This pulley on a petrol engine's 25.4 mm crankshaft, with its 6.35 mm key standing 2.75 mm proud, drives an alternator that must turn at 4,800 rpm when the engine runs at 3,600. The alternator's pulley has a 75 mm pitch diameter and an SPA groove whose middle lies 12 mm below the crankshaft's 30 mm shoulder; a clutch hub follows 24 mm below that shoulder, and one end bolt clamps the whole stack with about 20 kN. The torque is about 8 N m, fixed parts stand 4 mm above the shoulder's level and 3 mm below the clutch hub's top, and 200 are needed a year.

The speeds fix the pitch diameter: 75 × 4,800 / 3,600 = 100 mm. The stack fixes the hub at 24 mm long, with the groove in its middle.

The clamp decides the material. Outside the bore's chamfer and less the keyway, the 30 mm shoulder bears on a ring of only about 148 mm², so 20 kN presses it with 135 MPa. Steel C45 takes that without bedding in, where soft aluminium would risk loosening the bolt.

Bore and groove are turned in one chucking so that the belt runs true. The groove is 11 mm wide at the pitch line. It is drawn with a 38 degree angle, but the SPA standard asks for 34 degrees on a pulley this small, so that must be corrected before it is made. The rim is 20 mm wide, 2 mm short of the hub at each end, which keeps it off the fixed parts. The keyway is broached 3 mm deep and clears the key's top by 0.25 mm. At 8 N m the key's flank carries about 10 MPa. Zinc plating keeps off rust.

The part in build123d (millimetres):

```python
"""Crank pulley."""

from math import radians, sin, tan
from build123d import *

UP = Vector(0, 0, 1)
HUB_D = 55
PULLEY_RIM = 20
CRANK_PD = 100
GROOVE_W = 11
GROOVE_ABOVE = 2.75
GROOVE_BELOW = 11
GROOVE_ANGLE = 38
CRANK_D = 25.4
CRANK_KEY = 6.35


def rounded_edges(points, radii, closed=False):
    """Lines through the points, with an arc of the given radius at each corner."""
    points, stops = [Vector(p) for p in points], []
    for k, (p, r) in enumerate(zip(points, radii)):
        if not r or not closed and k in (0, len(points) - 1):
            stops.append((p, None, p))
            continue
        back, on = (points[k - 1] - p).normalized(), (points[(k + 1) % len(points)] - p).normalized()
        half = radians(back.get_angle(on)) / 2
        stops.append((p + back * (r / tan(half)), p + (back + on).normalized() * (r / sin(half) - r), p + on * (r / tan(half))))
    edges = []
    for k, (start, middle, end) in enumerate(stops):
        if middle is not None:
            edges.append(Edge.make_three_point_arc(start, middle, end))
        following = stops[(k + 1) % len(stops)][0]
        if (closed or k < len(stops) - 1) and (following - end).length > 1e-6:
            edges.append(Edge.make_line(end, following))
    return edges


def outline(points, radius=0):
    """A face through (x, y) or (x, y, corner radius) points."""
    if sum(a[0] * b[1] - b[0] * a[1] for a, b in zip(points, points[1:] + points[:1])) < 0:
        points = points[::-1]
    return Face(Wire(rounded_edges([p[:2] for p in points], [p[2] if len(p) > 2 else radius for p in points], True)))


def block(xs, ys, zs, radius=0, mode=Mode.ADD):
    """A block on the open part, with rounded upright edges."""
    face = outline([(xs[0], ys[0]), (xs[1], ys[0]), (xs[1], ys[1]), (xs[0], ys[1])], radius)
    extrude(Pos(0, 0, zs[0]) * face, zs[1] - zs[0], dir=UP, mode=mode)


def turned(profile, mode=Mode.ADD):
    """Revolves (radius, z) points about z."""
    revolve(Plane.XZ * outline(profile), Axis.Z, mode=mode)


def plain_bore(d, z0, z1):
    return [(d / 2 + 0.5, z1), (d / 2, z1 - 0.5), (d / 2, z0 + 0.5), (d / 2 + 0.5, z0)]


def groove_width(above):
    return GROOVE_W + 2 * above * tan(radians(GROOVE_ANGLE / 2))


def rim_profile(pitch_d, z):
    """The rising profile of a pulley's rim with one SPA groove at height z."""
    out, root = pitch_d / 2 + GROOVE_ABOVE, pitch_d / 2 - GROOVE_BELOW
    mouth, floor = groove_width(GROOVE_ABOVE) / 2, groove_width(-GROOVE_BELOW) / 2
    return [(out, z - PULLEY_RIM / 2), (out, z - mouth), (root, z - floor), (root, z + floor), (out, z + mouth), (out, z + PULLEY_RIM / 2)]


def pulley_profile(pitch_d, bore, hub):
    rim = rim_profile(pitch_d, hub / 2)
    return [(HUB_D / 2, 0), (HUB_D / 2, rim[0][1]), *rim, (HUB_D / 2, rim[-1][1]), (HUB_D / 2, hub), *plain_bore(bore, 0, hub)]


CRANK_PULLEY_HUB, CRANK_KEYWAY_TO = 24, CRANK_D / 2 + 3
CRANK_PULLEY = pulley_profile(CRANK_PD, CRANK_D, CRANK_PULLEY_HUB)

# For a 1 inch crankshaft with a 1/4 inch key
with BuildPart() as pulley:
    turned(CRANK_PULLEY)
    block((0, CRANK_KEYWAY_TO), (-CRANK_KEY / 2, CRANK_KEY / 2), (0, CRANK_PULLEY_HUB), mode=Mode.SUBTRACT)

result = pulley.part
```
